In a robot finger this link makes the fingertip curl as the knuckle turns. It runs from a fixed pin near the knuckle to a pin in the fingertip.

- Both pins are 2 mm, parallel and 45.1 mm apart.
- Knuckle end: the link's middle plane lies 3.1 mm beside the finger's middle, next to the greased side face of a steel gear wheel, which stands 2.1 mm from that middle.
- Tip end: it lies in the finger's middle, between two spacers. The change of plane must fall between 18 and 31 mm from the knuckle end's pin.
- With the finger shut, the line between the pins passes 3.35 mm from the knuckle's axis, where a bush 4 mm across stands.
- Pull: 438 N with the finger nearly straight and 484 N shut, from 8 kg on the fingertip.
- Play at the pins shows at the fingertip, so keep it small.
- 8,000 a year.

The pull is high and the finger narrow, so I use 1.5 mm strip of 301 spring steel, which I take to yield at 1,000 MPa. It is cut flat, bent twice and reamed to 2.03 mm at both eyes.

The sideways step sets the greatest width. The wheel and the spacers steady the eyes, so the line of pull crosses the step about half way, and the worst bending arm is 1.4 mm. At 6.5 mm width that gives 484 × (1/9.75 + 1.4/2.44) = 327 MPa. A bar 2.8 mm wide all along would bear about 760 MPa there, too close to yield for a load that people will hang on it. So it is widest through the step, between 20 and 29.5 mm.

Near the knuckle the bar narrows to about 3 mm and bows 0.7 mm aside to clear the bush. There the pull bends it both ways, and the stress is highest: at 3.2 mm width, 484 × (1/4.8 + 0.31/1.2 + 0.7/2.56) = 358 MPa, still little over a third of yield. At the tip it runs into the eye at the eye's full 4.2 mm.

CAD program (CadQuery, mm):

```python
"""Finger coupler."""

import math
import cadquery as cq

LINK_L = 46
FINGER_LEAN = 4  # as the finger stands, toward the palm
SMALL_PIN_D = 2
PIN_PLAY = 0.03
FINGER_ANCHOR, FINGER_CRANK = (4.6, 56), (5.3, 157)
BAR_T, BAR_W, BAR_BEND, EYE_R = 1.5, 2.8, 6, 2.1
BAR_LANE, JOGGLE = 3.1, (20, 29.5)  # the finger's bar steps from beside the wheel to the middle
FINGER_BOW = [(4.5, -0.7, 3.2), (10, -0.2, 3.8), (18, 0, 6.5), (29, -0.6, 6.5), (38.5, -0.5, 4.6)]  # between the eyes: along, aside, width
FINGER_NECK = 2 * EYE_R  # it runs into the crank's eye at the eye's full width


def polar(radius, degrees, about=(0, 0)):
    return about[0] + radius * math.cos(math.radians(degrees)), about[1] + radius * math.sin(math.radians(degrees))


ANCHOR_AT = polar(*FINGER_ANCHOR)
JOINT_AT = polar(LINK_L, 90 + FINGER_LEAN)
CRANK_AT = polar(FINGER_CRANK[0], FINGER_CRANK[1] + FINGER_LEAN, JOINT_AT)
FINGER_BAR_L = math.dist(ANCHOR_AT, CRANK_AT)

length = FINGER_BAR_L
bow = FINGER_BOW
joggle = JOGGLE
step = BAR_LANE
neck = FINGER_NECK

line = [(0, 0, BAR_W), *bow, (length, 0, neck)]
shift = BAR_T / 2 * math.tan(math.atan2(step, joggle[1] - joggle[0]) / 2)
sides = [
    [
        (-3, way * BAR_T / 2, 0),
        (joggle[0] + way * shift, way * BAR_T / 2, BAR_BEND + BAR_T * (way > 0)),
        (joggle[1] + way * shift, way * BAR_T / 2 - step, BAR_BEND + BAR_T * (way < 0)),
        (length + 3, way * BAR_T / 2 - step, 0),
    ]
    for way in (1, -1)
]
corners = sides[0] + sides[1][::-1]

strip = cq.Workplane("XZ").polyline([(u, v) for u, v, _ in corners]).close().extrude(5, both=True)
for u, v, radius in corners:
    if radius:
        strip = strip.edges("|Y").edges(cq.selectors.NearestToPointSelector((u, 0, v))).fillet(radius)

eyes = [(0, 0), (length, 0)]
bar = (
    cq.Workplane("XY", origin=(0, 0, 2))
    .polyline([(u, v - w / 2) for u, v, w in line] + [(u, v + w / 2) for u, v, w in line[::-1]])
    .close()
    .extrude(-10)
    .pushPoints(eyes)
    .circle(EYE_R)
    .extrude(-10)
    .pushPoints(eyes)
    .hole(SMALL_PIN_D + PIN_PLAY)
    .intersect(strip)
)

result = bar
```
